- A servo turns this part to pull in six elastic cords, which close the toes of a robot's gripping foot.
- Datum: the end face of the servo's case, z along the shaft, which points down.
- Drive: a hexagon 12 across flats from z = 1.5 to 10.5. An M3 x 16 screw goes in from the free end, with its head bearing at z = 16.
- Cords: 2 mm thick, 60 degrees apart, arriving at z = 19. Each must be drawn in by 20 to 24 mm in less than half a turn. They stretch by 1 mm for 1.1 N.
- Servo: 1.0 N m rated, 2.9 N m stalled.
- Room: a 22 mm bore from z = 1 to 13, then 28 mm, open at the bottom. Nothing can support the free end.
- Sand gets in. 15 a year.

The cords set the drum. At 14 mm across, with half a cord added, they wind at a radius of 8 mm, and 160 degrees takes in 22 mm. If every toe jams at once, each cord pulls with 25 N and the servo needs 6 x 25 N x 8 mm = 1.2 N m. That exceeds its rating but not its stall, and a thicker drum would only make it worse. The servo can pull so hard for a moment but must not hold it: in such a jam the controller has to let the spool back by 30 degrees. That leaves 18 mm of stretch, 20 N a cord and 6 x 20 N x 8 mm = 0.96 N m. It also leaves each cord 2 mm short of the 20 mm it must be drawn in, which would take 6 x 22 N x 8 mm = 1.06 N m to hold. So that need is missed while all six toes are jammed, and the controller has to wind in the rest as toes come free and the load falls.

The drum is 15.5 mm long between its shoulders, more than six cords side by side (12 mm). Three holes bored right across at z = 19 give the six openings. The ends come out through a 9 mm bore and are knotted together below, where they can be reached. The same bore passes the drive screw and its key, but only while the cords are not knotted. Their pull then draws the knot against the bore's mouth and all but closes it, so sand that creeps in past the cords stays there. It has to be cleared out whenever the knot is undone.

The hub is 18 mm, which leaves 1.9 mm of wall at the hexagon's corners and 2 mm to the bore around it. It is sintered in nylon with its axis upright, so the drum comes out round.

CAD program (build123d, mm):

```python
"""Claw spool."""

import math
from functools import cache
from build123d import *

M3_FREE = 3.4
POCKET = 0.2  # play a side in printed pockets
LEAD_IN = 0.4
HUB_Z = 1.5
HEX_AF, HEX_TOP, HEX_PLAY = 12, 10.5, 0.3  # 12 mm wheel hexagon
DRIVE_SEAT = 16  # where the M3 x 16 screw of a wheel or spool bears
CLAW_SERVO_Z = 1
CORD_D = 2
EYE_R = 52  # from the axis to the eye in a toe, where its cord is held; 44 in every other toe, which hardly turns the cord
SPOOL_D, SPOOL_BORE, SPOOL_HUB, SPOOL_RIM, SPOOL_END, CORD_Z = 14, 9, 18, 1.5, -32, -18  # it hangs on the servo alone
LOW = (Align.CENTER, Align.CENTER, Align.MIN)
CUT = Mode.SUBTRACT


def both(size):
    return -size / 2, size / 2


def boss(d, z0, z1, at=((0, 0),), mode=Mode.ADD):
    """Upright cylinders from z0 to z1."""
    with Locations([(x, y, min(z0, z1)) for x, y in at]):
        Cylinder(d / 2, abs(z1 - z0), align=LOW, mode=mode)


def bore(d, z0, z1, at=((0, 0),)):
    boss(d, z0, z1, at, CUT)


def cross_bore(d, y0, y1, at):
    """Holes along y, at (x, z)."""
    with Locations([(x, (y0 + y1) / 2, z) for x, z in at]):
        Cylinder(d / 2, abs(y1 - y0), rotation=(90, 0, 0), mode=CUT)


def lead_in(d, place):
    """A chamfer at the mouth of a bore; the place's z points out of it."""
    with Locations(place * Pos(0, 0, -LEAD_IN)):
        Cone(d / 2, d / 2 + LEAD_IN, LEAD_IN, align=LOW, mode=CUT)


def hexagon(af, z0, z1, mode=Mode.ADD):
    with BuildSketch(Plane.XY.offset(z0), mode=Mode.PRIVATE) as outline:
        RegularPolygon(af / 2, 6, major_radius=False)
    extrude(outline.sketch, z1 - z0, mode=mode)


def drive_socket(top):
    """The hexagon and screw seat of a piece that a servo turns, in the servo's own heights."""
    hexagon(HEX_AF + HEX_PLAY, HUB_Z, HEX_TOP, CUT)
    bore(M3_FREE, HEX_TOP, DRIVE_SEAT)
    if top > DRIVE_SEAT:
        bore(7, DRIVE_SEAT, top)


CORD_R = (SPOOL_D + CORD_D) / 2
CORD_BEARING = -math.degrees(math.acos(CORD_R / EYE_R))  # where a cord leaves the drum, from the bearing of its toe


@cache
def make_claw_spool():
    """In the servo's heights. The six cords wind side by side down the plain drum; their ends are led out of its bore and knotted together."""
    end = CLAW_SERVO_Z - SPOOL_END
    with BuildPart() as spool:
        boss(SPOOL_HUB, 3, DRIVE_SEAT)
        boss(SPOOL_D, DRIVE_SEAT, end)
        boss(SPOOL_HUB, end - SPOOL_RIM, end)
        for k in range(3):
            with Locations(Rot(0, 0, 90 - 60 * k - CORD_BEARING)):
                cross_bore(CORD_D + POCKET, *both(SPOOL_D), [(0, CLAW_SERVO_Z - CORD_Z)])
        bore(SPOOL_BORE, DRIVE_SEAT, end)
        lead_in(SPOOL_BORE, Pos(0, 0, end))
        drive_socket(DRIVE_SEAT)
    return spool.part


result = make_claw_spool()
```
